Clamp pads for round loads swing on a level 20 mm pin behind them. I need the lug that joins pad to pin, two per pad and four per clamp: 480 a year.

Zero is the pin's axis. The pad's back is flat and upright, 61.5 mm in front of the pin, for 20.7 mm to each side of its middle. From there both wings slope forward, away from the pin, at 15 degrees. The pad is 144 mm high. The lugs stand 66 mm apart inside, on the wings, with the jaw's finger between them.

The pad presses with up to 5.2 kN, straight back toward the pin, shared by both lugs. The load of 100 kg hangs between two pads by friction, so it also pulls each pad down with about 500 N. The lugs are zinc plated together with the pad.

Each lug passes 2.6 kN straight back from the wing to the pin, so it is above all a short strut. Flat bar of 60 x 12 mm in S355, sawn to length, needs no other shaping.

The one thing that matters is the front end. The lug's middle stands 39 mm from the pad's centre, where the wing has sloped 4.9 mm away, so it reaches 66.4 mm forward of the pin. I saw that end at 15 degrees across the thickness, so it lies flat on the wing and the weld has no gap to bridge.

Behind the pin the bar runs on 32 mm, which leaves 22 mm of steel past the hole. The 60 mm height gives a long weld on the wing. It also takes the load's weight: 250 N a lug, with the weld 66.4 mm from the pin, bend the bar there with 250 x 66.4 / (12 x 60² / 6) = 2.3 MPa. The pin presses with 2,600 / (20 x 12) = 11 MPa. The hole is reamed to 20 mm after welding, so both lugs take one straight pin.

The model, in OpenSCAD:

```openscad
// Pad lug. Flat bar, sawn at the slant of the wing that it stands on; the origin is the pad's pivot, at the lug's inner face.
//
// The lug lies on its side here: the pin runs along z, and the wing is toward -x.

$fn = 96;

LUG_T = 12;
LUG_GAP = 66;
PIN_D = 20;
PAD_T = 10;
PAD_BACK = 61.5;
PAD_FLAT = 40;
PAD_SLANT = 15;
PAD_R = 15;
PAD_LUG_H = 60;
PAD_LUG_OVER = 32;
PAD_HALF = PAD_FLAT / 2 - (PAD_R + PAD_T / 2) * tan(PAD_SLANT / 2);  // where the pad's bends begin
PAD_LUG_L = PAD_BACK + ((LUG_GAP + LUG_T) / 2 - PAD_HALF - (PAD_R + PAD_T) * tan(PAD_SLANT / 2)) * tan(PAD_SLANT);  // from the pivot to the wing's back

lean = LUG_T / 2 * tan(PAD_SLANT);
eps = 0.01;

difference() {
    rotate([90, 0, 0])
        linear_extrude(height = PAD_LUG_H, center = true)
            polygon([
                [lean - PAD_LUG_L, 0],
                [PAD_LUG_OVER, 0],
                [PAD_LUG_OVER, LUG_T],
                [-lean - PAD_LUG_L, LUG_T]
            ]);
    translate([0, 0, -eps])
        cylinder(d = PIN_D, h = LUG_T + 2 * eps);
}
```
